This part joins a propeller to the rotating cap of an electric motor. Take the cap's flat top as zero.

The cap is 35 mm across and has four M2.5 threads, 5 mm deep, on a 16 mm circle. The motor's 4 mm shaft stands 3 mm proud in the middle and is the only centring feature. The propeller's hub is 18 mm across and 9 mm thick, with a 6.1 mm bore. A 1.6 mm washer and a 7 mm high M6 lock nut hold it down. The hub must clear the heads of the M2.5 cap screws, which are 4.5 mm across and 2.5 mm high.

It turns at up to 7,200 rpm, outdoors, with 20 N of thrust and 0.31 N m. Run-out shakes the camera. Each aircraft has eight; we need 4,000 a year.

Run-out decides the process: stud, propeller seat and flange are turned in one chucking from 7075 bar, so the propeller runs true to its seat. The base follows, with the part gripped by its boss so that the bore runs true to the stud. This bore, 4 mm across and 4.5 mm deep, pilots on the motor's shaft.

A steady camera needs both fits close. A 4.1 mm bore would let the adapter sit 0.05 mm off the shaft's axis, and on a plain 6 mm stud the hub could sit another 0.05 mm off. So the bore is 4 mm H7, and the stud's lowest 7 mm, left unthreaded, is turned to 6.08 mm. On a shaft ground to h6 each fit leaves about 0.01 mm, or 0.02 mm in all. Both sizes hold after anodising, which narrows the bore and thickens the stud.

The flange is 22 mm across and 3 mm thick, just enough to carry the screw heads on their 16 mm circle. An 11 mm boss stands inside them with 0.25 mm to spare. It lifts the propeller's seat to 8 mm; the heads end at 5.5 mm, so the wide hub passes 2.5 mm above them.

The 6 mm stud is 24 mm long. Hub, washer and nut take 17.6 mm, so the nut's locking ring is fully engaged. Small chamfers lead the shaft into its bore and the nut on to the stud, and a short taper leads the hub on to the stud's thicker foot.

The part in build123d (millimetres):

```python
"""Propeller adapter."""

from build123d import *

MOTOR_SHAFT = 4
ADAPTER_D, ADAPTER_T, ADAPTER_BOSS, ADAPTER_H = 22, 3, 11, 8
ADAPTER_PCD, ADAPTER_HOLE, ADAPTER_PILOT = 16, 2.7, 4.5
STUD_D = 6
STUD_L = 24
STUD_FOOT_D, STUD_FOOT_L = 6.08, 7  # unthreaded, centres the propeller's 6.1 mm hub; size after anodising
LEAD_IN = 0.4
ON_Z = (Align.CENTER, Align.CENTER, Align.MIN)


def turned(profile):
    """A body of revolution about z from (radius, z) corners."""
    with BuildPart() as part:
        with BuildSketch(Plane.XZ):
            Polygon(*profile, align=None)
        revolve(axis=Axis.Z)
    return part.part


def adapter_profile():
    top = ADAPTER_H + STUD_L
    return [(ADAPTER_D / 2, 0), (ADAPTER_D / 2, ADAPTER_T - LEAD_IN), (ADAPTER_D / 2 - LEAD_IN, ADAPTER_T), (ADAPTER_BOSS / 2, ADAPTER_T),
            (ADAPTER_BOSS / 2, ADAPTER_H), (STUD_FOOT_D / 2, ADAPTER_H), (STUD_FOOT_D / 2, ADAPTER_H + STUD_FOOT_L - LEAD_IN),
            (STUD_D / 2, ADAPTER_H + STUD_FOOT_L), (STUD_D / 2, top - 0.7), (STUD_D / 2 - 0.7, top)]


bore = MOTOR_SHAFT / 2  # pilots on the motor's shaft; H7 after anodising
with BuildPart() as adapter:
    add(turned([(0, ADAPTER_PILOT), (bore, ADAPTER_PILOT), (bore, LEAD_IN), (bore + LEAD_IN, 0), *adapter_profile(), (0, ADAPTER_H + STUD_L)]))
    with PolarLocations(ADAPTER_PCD / 2, 4):
        Cylinder(ADAPTER_HOLE / 2, ADAPTER_T, align=ON_Z, mode=Mode.SUBTRACT)

result = adapter.part
```
